- First pinion of a servo's gear train, fixed on the motor's shaft.
- Shaft: 1 mm, its end knurled to 1.08 mm over 1.4 mm. Stall torque 6.5 mN m, up to 21,800 rpm.
- It drives a 42-tooth wheel: module 0.3, 20°, profile shift -0.5, centres 7.5 mm. The wheel's face is 0.8 mm wide and starts 0.4 mm above the lower end of the knurl.
- The motor is fitted from below, pinion first, through a 3.6 mm hole. There is 1.8 mm of height from the lower end of the knurl.
- The motor's height can vary a little, as it is bonded in.
- Ratio wanted: 5.25. Greased, closed gear room. 3,000 a year.

A ratio of 5.25 against 42 teeth means 8 teeth. So few would be deeply undercut, so the profile is shifted by +0.5 module. The tip diameter becomes 3.24 mm, which passes the 3.6 mm hole with 0.18 mm all round.

Stall gives 6.5 / 1.2 = 5.4 N at the teeth and a flank pressure of about 870 MPa. Tempered 42CrMo4 bears that without later hardening, so the pinion is finished once it is turned and hobbed.

The face is 1.4 mm long for a 0.8 mm wheel. It reaches 0.4 mm below the wheel and 0.2 mm above it, so a small error in the motor's height costs no contact.

The bore is a plain 1 mm hole into which the knurl bites. About 0.47 mm of steel remains between it and the tooth roots. A 0.3 mm cone at the lower end starts the shaft straight.

CAD program (CadQuery, mm):

```python
"""Motor pinion."""

from math import acos, cos, pi, radians, sin, tan
import cadquery as cq

STAGE_1 = (0.3, 8, 42, 0.05)  # module, pinion's teeth, wheel's teeth, thinning of the wheel's teeth (not used here)
SHIFT, ADDENDUM = 0.5, 0.9  # in modules; the shift is plus on pinions and minus on wheels
PINION_THINNING = 0.008  # taken off each tooth's thickness at the pitch circle, for play
PRESSURE_ANGLE = 20
LEAD_IN = 0.3
EDGE = 0.1
MOTOR_PINION_FACE = 1.4
MOTOR_SHAFT_D = 1


def tip_d(module, teeth, shift):
    return module * (teeth + 2 * (ADDENDUM + shift))


def tooth_gap(module, teeth, shift, backlash):
    """The first gap of an involute gear that has a tooth on +X and its root inside the base circle."""
    pitch_r, alpha = module * teeth / 2, radians(PRESSURE_ANGLE)
    base_r, root_r, outer_r = pitch_r * cos(alpha), pitch_r + module * (shift - 1.25), pitch_r + module * (shift + ADDENDUM + 0.03)
    half_tooth = (module * (pi / 2 + 2 * shift * tan(alpha)) - backlash) / (2 * pitch_r) + tan(alpha) - alpha

    def flank(r, side):
        roll = acos(min(base_r / r, 1))
        a = pi / teeth + side * (pi / teeth - half_tooth + tan(roll) - roll)
        return (r * cos(a), r * sin(a))

    def middle(r):
        return (r * cos(pi / teeth), r * sin(pi / teeth))

    radii = [base_r + (outer_r - base_r) * (k / 4) ** 1.5 for k in range(5)]
    return (
        cq.Workplane("XY")
        .moveTo(*flank(root_r, -1))
        .lineTo(*flank(base_r, -1))
        .spline([flank(r, -1) for r in radii[1:]], includeCurrent=True)
        .threePointArc(middle(outer_r), flank(outer_r, 1))
        .spline([flank(r, 1) for r in radii[-2::-1]], includeCurrent=True)
        .lineTo(*flank(root_r, 1))
        .threePointArc(middle(root_r), flank(root_r, -1))
        .close()
    )


module, teeth = STAGE_1[:2]
gear = (
    cq.Workplane("XY")
    .circle(tip_d(module, teeth, SHIFT) / 2)
    .extrude(MOTOR_PINION_FACE)
    .faces(">Z")
    .edges()
    .chamfer(EDGE)
    .faces("<Z")
    .workplane()
    .cskHole(MOTOR_SHAFT_D, MOTOR_SHAFT_D + 2 * LEAD_IN, 90)
)

gap = tooth_gap(module, teeth, SHIFT, PINION_THINNING).extrude(MOTOR_PINION_FACE)
for i in range(teeth):
    gear = gear.cut(gap.rotate((0, 0, 0), (0, 0, 1), i * 360 / teeth))

result = gear
```
